One on/off button is needed for each floor robot, 200,000 a year, to pass a finger's push of about 2.5 N to a latching switch. It works in a round hole 23.5 mm across, whose collar ends 5 mm below the deck, and it goes in from underneath. The switch's 3.3 mm square stem stands on the same axis, with its top 18.5 mm below the deck and 4.3 mm above the switch's housing when out; it travels 2.5 mm, and the button must neither fall out when the robot is turned over nor stop the switch from coming right out.

The button has to bridge 18.5 mm between deck and switch, so I mould a domed cap with a hollow stem in ABS. The cap is 22.5 mm across, which leaves 0.5 mm all round for the play between deck and switch. Its crown stands 1.1 mm above the deck, where a finger finds it.

The stem is 5.8 mm across at its tip and cored, which keeps its wall above the switch between 1.4 and 1.8 mm and lessens the sink mark in the crown. A faint ring can still show there, as 1.8 mm of wall meets a crown of 1.6 mm, and only about 1 mm would leave no mark; the mould needs a fine texture on the crown to hide it. A square socket, 0.06 mm smaller than the switch's stem, grips the last 1.4 mm of it.

That grip need not hold the button in the robot. A flange 25.5 mm across does so, since it cannot pass the hole. It sits 0.7 mm below the collar when the switch is out, so the switch reaches its own stop first.

CAD program (FreeCAD, mm):

```python
"""Button, upright about the z axis. z = 0 is the floor under the robot; the deck is at z = 67."""

import math
import FreeCAD as App
import Part
from FreeCAD import Vector

THIN = 1.6  # thickness of the crown
RIB = 1.2
RIB_DRAFT = 0.6
DECK_Z = 67
BUTTON_D = 22.5
BUTTON_CROWN = 1.4
COLLAR_Z = 62
BOARD_Z = 34.4
BOARD_T = 1.6
BOARD_TOP = BOARD_Z + BOARD_T
SWITCH_OUT = 12.5
SWITCH_STEM = 3.3


def slope(angle):
    return math.tan(math.radians(angle))


def post(d, root, tip, angle=RIB_DRAFT):
    """A round post or pin, d across at its tip."""
    height = abs(tip - root)
    r_tip, r_root = d / 2, d / 2 + height * slope(angle)
    if tip > root:
        return Part.makeCone(r_root, r_tip, height, Vector(0, 0, root))
    return Part.makeCone(r_tip, r_root, height, Vector(0, 0, tip))


def dome_middle(top, x, z):
    """The middle of the arc that leaves (0, top) level and ends at (x, z)."""
    drop = top - z
    radius = (x**2 + drop**2) / (2 * drop)
    half = math.asin(x / radius) / 2
    return Vector(radius * math.sin(half), 0, top - radius * (1 - math.cos(half)))


BUTTON_SEAT_Z = BOARD_TOP + SWITCH_OUT
FLANGE_Z = COLLAR_Z - 0.7 - RIB  # the gap under the collar lets the switch come right out


def make_button():
    r, edge, flange = BUTTON_D / 2, DECK_Z - 0.3, BUTTON_D / 2 + 1.5
    inner, crown = r - 1.4, DECK_Z - 0.3 + BUTTON_CROWN

    top, under = Vector(0, 0, crown), Vector(0, 0, crown - THIN)
    wall = [
        Vector(r - 0.08, 0, edge),
        Vector(r, 0, FLANGE_Z + RIB),
        Vector(flange, 0, FLANGE_Z + RIB),
        Vector(flange, 0, FLANGE_Z),
        Vector(inner, 0, FLANGE_Z),
        Vector(inner - 0.1, 0, edge - 1.3),
    ]
    edges = [Part.Arc(top, dome_middle(crown, r - 0.08, edge), wall[0]).toShape()]
    edges += [Part.LineSegment(a, b).toShape() for a, b in zip(wall, wall[1:])]
    edges.append(Part.Arc(wall[-1], dome_middle(crown - THIN, inner - 0.1, edge - 1.3), under).toShape())
    edges.append(Part.LineSegment(under, top).toShape())
    button = Part.Face(Part.Wire(edges)).revolve(Vector(0, 0, 0), Vector(0, 0, 1), 360)

    # hollow stem, pushed on the switch's square and kept there by the flange
    button = button.fuse(post(5.8, crown - 1, BUTTON_SEAT_Z - 1.4)).removeSplitter()
    button = button.cut(post(2.6, BUTTON_SEAT_Z, crown - THIN))
    side = SWITCH_STEM - 0.06
    button = button.cut(Part.makeBox(side, side, 2, Vector(-side / 2, -side / 2, BUTTON_SEAT_Z - 2)))
    return button.removeSplitter()


result = make_button()
Part.show(result)
```
